The emergency stop button of a driverless sweeper sits in a 3 mm plastic roof. This part must carry a blow on the button into the steel frame and keep the button from turning.

Datum: the button's axis at the roof's underside; X forward, Y left, Z up.
- Button: 22 mm type, hole 22.5 mm, with a key recess 3.2 mm wide that reaches 12.95 mm forward of the axis. It clamps 6 mm at most, roof included. Its ring nut is 30 mm across.
- Frame: a 40 mm square steel tube along X, its centre at Y = -70, its top at Z = -71.
- Load: a hard slap of 200 N downward.
- Outdoors, under the roof.
- 100 a year.

The roof uses 3 mm of the button's 6 mm grip, which leaves 3 mm for the bracket. S235 sheet of that thickness is laser-cut and folded, and welds straight to the tube.

The top lies flat under the roof, with the button's hole and key recess cut through it. From there the sheet slopes down and outward, and ends in an upright foot on the tube's top, 7 mm in from the tube's edge and so clear of its rounded corner.

The slap bends the sheet more the further it is from the button. The upper part is 36 mm wide and sees 200 × 41/54 = 152 MPa where it ends. At the foot the lever is 58.5 mm, and the same width would reach about 217 MPa, close to the yield of 235. So the lower part widens to 72 mm, which halves that and gives a longer weld.

CAD program (build123d, mm):

```python
"""Stop bracket. Leads a blow on the stop button past the roof into the top rail, and keeps it from turning; about the button, from the roof's underside."""

from math import radians, sin, tan
from build123d import *

WALL = 3
PAD_Z = 1119
STOP_AT = (450, -266)
BUTTON_HOLE, BUTTON_KEY = 22.5, (3.2, 24.2)  # IEC 60947-5-1: hole, and width and reach of its key recess, in a panel of 6 mm at most
TUBE = 40
PLATE_Y, PLATE_T = 312, 4
FRAME_Y = PLATE_Y + PLATE_T
TUBE_Y = FRAME_Y + TUBE / 2
CAGE_Z = 1005
STOP_BRACKET_T = 3


def outline(corners):
    """A face through corners (x, y) or (x, y, radius)."""
    spots, turns = [Vector(c[0], c[1]) for c in corners], []
    for k, corner in enumerate(corners):
        here, radius = spots[k], corner[2] if len(corner) > 2 else 0
        back, on = (spots[k - 1] - here).normalized(), (spots[(k + 1) % len(spots)] - here).normalized()
        half = radians(back.get_angle(on)) / 2
        reach = radius / tan(half) if radius else 0
        turns.append((here + back * reach, here + (back + on).normalized() * (radius / sin(half) - radius) if radius else None, here + on * reach))
    edges = []
    for (start, middle, end), following in zip(turns, turns[1:] + turns[:1]):
        if middle is not None:
            edges.append(Edge.make_three_point_arc(start, middle, end))
        if (following[0] - end).length > 1e-6:
            edges.append(Edge.make_line(end, following[0]))
    face = Face(Wire(edges))
    return face if face.normal_at().Z > 0 else -face


def bend_radius(t):
    return t if t <= 3 else round(2.6 * t) / 2


def folded(points, t, rolled=None):
    """The section of a sheet that lies to the left of a line through the points; rolled gives single corners, by their number, a wide inner radius."""
    spots = [Vector(p[0], p[1]) for p in points]
    ways = [(b - a).normalized() for a, b in zip(spots, spots[1:])]
    near, far = [], []
    for k, (spot, a, b) in enumerate(zip(spots, ways[:1] + ways, ways + ways[-1:])):
        inner = (rolled or {}).get(k, bend_radius(t))
        turn, other = a.cross(b).Z, spot + Vector(-a.Y - b.Y, a.X + b.X) * (t / (1 + a.dot(b)))
        radii = (0, 0) if abs(turn) < 1e-9 else (inner + t, inner) if turn > 0 else (inner, inner + t)
        near.append((spot.X, spot.Y, radii[0]))
        far.append((other.X, other.Y, radii[1]))
    return outline(near + far[::-1])


(key, reach), t = BUTTON_KEY, STOP_BRACKET_T
foot = Vector(-TUBE_Y + 10 - STOP_AT[1], CAGE_Z + TUBE + WALL - PAD_Z)
knee, shoulder = foot + (0, 20), Vector(-22, 0)
with BuildPart() as bracket:
    for corners, half in (([Vector(20, 0), shoulder, knee, foot], 18), ([(shoulder + knee) / 2, knee, foot], 36)):
        extrude(Plane.YZ * folded([tuple(corner) for corner in corners], t), half, both=True)
    fillet(bracket.edges().filter_by(Axis.Z).group_by(Axis.Y)[-1], 10)
    with BuildSketch():
        Circle(BUTTON_HOLE / 2)
        Rectangle(reach - BUTTON_HOLE / 2, key, align=(Align.MIN, Align.CENTER))
    extrude(amount=-t, mode=Mode.SUBTRACT)

result = bracket.part
```
